A dark panel closes the rear of a warehouse robot between its bumper, whose top is at 84 mm, and the cover's edge, 222 high at the corners and 114 on the nose. Heights are from the floor, angles from straight back about the robot's middle. It lies on a steel band of 514.5 mm radius with a flat nose at 488.5, and must reach round past the cover's corner openings, which end 315 behind the middle. M4 screws sit at height 72: 45 and 85 to each side on the nose, and at 25, 35 and 43 degrees both ways. It needs openings for lamps 180 by 30 at ±34 degrees, 197 high; a 48 mm stop-button well at 32 degrees left and 19 mm buttons at 37 and 41, all at 138; a 19 mm button at 99 and a 34 by 43 sensor at 145 on the centre line; charging bars 56 by 3, 65 to each side at 106 to 109; and a recessed button at 31 degrees right, 68 high. 300 a year.

The panel curves in one direction only, so it can be cut flat and bent. It is 3 mm black ABS, coloured right through so that scratches hardly show. At 300 a year a laser and one bending form replace a large mould, and an opening can be moved without new tooling.

It runs from 62 to 228 high: 22 down behind the bumper, which hides the screws, and 6 up behind the cover's edge at the corners. Its ends reach 45 past the corner openings, so no raw end is seen.

Most openings are cut close to what passes through them: 49 for the well, 19.2 for the buttons, 35 by 44 for the sensor, 57 by 4.5 for the charging bars. The lamp openings taper inward. The recessed button gets a notch 34 wide, from the lower edge up to 81, since it sits on the steel behind and a finger must follow it in.

The screw holes are 5.5 for M4, which leaves the plastic room to grow.

The part in CadQuery (millimetres):

```python
"""Rear fascia."""

import math
import cadquery as cq


def sin(angle):
    return math.sin(math.radians(angle))


def cos(angle):
    return math.cos(math.radians(angle))


def polar(radius, angle, centre=(0, 0)):
    return centre[0] + radius * cos(angle), centre[1] + radius * sin(angle)


SHEET = 3.04
SIDES = (-1, 1)  # left, right
LENGTH = 1000
WIDTH = 820
END_R, NOSE_BLEND, CORNER_R = 526, 150, 100  # in plan: a circle cut by two sides and two noses
TRIM_R = 5
DOCK_W = 35
DOCK_H = 44
DOCK_Z = 145
FASCIA_INSET, FASCIA_T, FASCIA_FOOT, FASCIA_TOP, FASCIA_END = 8.5, 3, 62, 228, 270
CARRIER_INSET = FASCIA_INSET + FASCIA_T
FASCIA_R = END_R - FASCIA_INSET
FASCIA_X = LENGTH / 2 - FASCIA_INSET
ROLL_FLAT = 5  # straight between two rolled arcs
FASCIA_SCREW_Z, FASCIA_SCREW_YS, FASCIA_SCREW_ANGLES = 72, (-85, -45, 45, 85), (-43, -35, -25, 25, 35, 43)
FASCIA_HOLE = 5.5  # room for the plastic to grow
LAMP_ANGLE, LAMP_Z = 34, 197
LAMP_OUTLINE = [(-92, 15, 3), (-58, -15, 14), (72, -8, 14), (88, 15, 5)]  # toward the side, up, corner radius
STOP_ANGLE = -32
BUTTON_Z = 138
BUTTON_ANGLES = (-37, -41)
BUTTON_HOLE = 19.2
WELL_BORE = 48
POWER_BUTTON_Z, RELEASE_ANGLE, RELEASE_Z, RELEASE_W, RELEASE_H = 99, 31, 68, 34, 26
CONTACT_Y = 65
CONTACT_W = 56
CONTACT_Z = 106


def facing(angle, radius=0, z=0, across=0):
    """An upright plane that looks outward in that direction; its y is up."""
    at = polar(across, angle + 90, polar(radius, angle))
    return cq.Plane(origin=(*at, z), xDir=(-sin(angle), cos(angle), 0), normal=(cos(angle), sin(angle), 0))


def boss(d, z0, z1, on):
    return cq.Workplane(on).workplane(offset=z0).circle(d / 2).extrude(z1 - z0)


def pad(length, width, z0, z1, on, at=((0, 0),), radius=0):
    outline = cq.Sketch().rect(length, width)
    if radius:
        outline = outline.vertices().fillet(radius).reset()
    return cq.Workplane(on).workplane(offset=z0).pushPoints(at).placeSketch(outline).extrude(z1 - z0)


def outline(points):
    """A sketch through (x, y, corner radius)."""
    corners = [(x, y) for x, y, _ in points]
    sketch = cq.Sketch().polygon(corners + corners[:1])
    for x, y, radius in points:
        sketch = sketch.vertices(cq.selectors.NearestToPointSelector((x, y, 0))).fillet(radius).reset()
    return sketch


def end_body(inset, start, z0, z1):
    """One end of the plan from x = start outward, with short straights between its arcs."""
    nose_arm, corner_arm = END_R - NOSE_BLEND, END_R - CORNER_R
    first = math.degrees(math.acos((LENGTH / 2 - NOSE_BLEND) / math.hypot(nose_arm, ROLL_FLAT)) + math.atan(ROLL_FLAT / nose_arm))
    last = math.degrees(math.asin((WIDTH / 2 - CORNER_R) / math.hypot(corner_arm, ROLL_FLAT)) - math.atan(ROLL_FLAT / corner_arm))
    arcs = [(polar(ROLL_FLAT, first - 90, polar(nose_arm, first)), NOSE_BLEND, 0, first), ((0, 0), END_R, first, last),
            (polar(ROLL_FLAT, last + 90, polar(corner_arm, last)), CORNER_R, last, 90)]
    half = cq.Workplane("XY", origin=(0, 0, z0)).moveTo(LENGTH / 2 - inset, 0)
    for centre, radius, a, b in arcs:
        p0, p1, p2 = [polar(radius - inset, angle, centre) for angle in (a, (a + b) / 2, b)]
        half = half.lineTo(*p0).threePointArc(p1, p2)
    return (
        half.lineTo(start, WIDTH / 2 - inset)
        .lineTo(start, 0)
        .close()
        .extrude(z1 - z0)
        .mirror("XZ", union=True)
    )


def lamp_outline(side, stretch=1):
    return outline([(side * u * stretch, v, r) for u, v, r in LAMP_OUTLINE][::side])


def lamp_opening(side):
    r0, r1 = FASCIA_R - 25, FASCIA_R + 5
    inner, outer = [lamp_outline(side, stretch=r / (FASCIA_R - 12)) for r in (r0, r1)]
    return (
        cq.Workplane(facing(side * LAMP_ANGLE, r0, LAMP_Z))
        .placeSketch(inner, outer.moved(cq.Location(cq.Vector(0, 0, r1 - r0))))
        .loft(ruled=True)
    )


def fascia_screw_planes():
    return [facing(0, FASCIA_X, FASCIA_SCREW_Z, y) for y in FASCIA_SCREW_YS] + [facing(a, FASCIA_R, FASCIA_SCREW_Z) for a in FASCIA_SCREW_ANGLES]


def fascia():
    """The black band round one end, with two lamps and a stop button."""
    band = end_body(FASCIA_INSET, FASCIA_END, FASCIA_FOOT, FASCIA_TOP)
    band = band.cut(end_body(CARRIER_INSET, 0, FASCIA_FOOT, FASCIA_TOP))
    for side in SIDES:
        band = band.cut(lamp_opening(side))
    band = band.cut(boss(WELL_BORE + 1, -10, 1, facing(STOP_ANGLE, FASCIA_R, BUTTON_Z)))
    for plane in fascia_screw_planes():
        band = band.cut(boss(FASCIA_HOLE, -10, 1, plane))
    return band


band = fascia()
nose = facing(0, FASCIA_X)
for plane in [facing(a, FASCIA_R, BUTTON_Z) for a in BUTTON_ANGLES] + [facing(0, FASCIA_X, POWER_BUTTON_Z)]:
    band = band.cut(boss(BUTTON_HOLE, -10, 1, plane))
band = band.cut(pad(DOCK_W, DOCK_H, -10, 1, nose, [(0, DOCK_Z)], TRIM_R))
band = band.cut(pad(CONTACT_W + 1, SHEET + 1.5, -10, 1, nose, [(side * CONTACT_Y, CONTACT_Z + SHEET / 2) for side in SIDES]))
band = band.cut(pad(RELEASE_W, RELEASE_H, -10, 1, facing(RELEASE_ANGLE, FASCIA_R, RELEASE_Z), radius=TRIM_R))

result = band
```
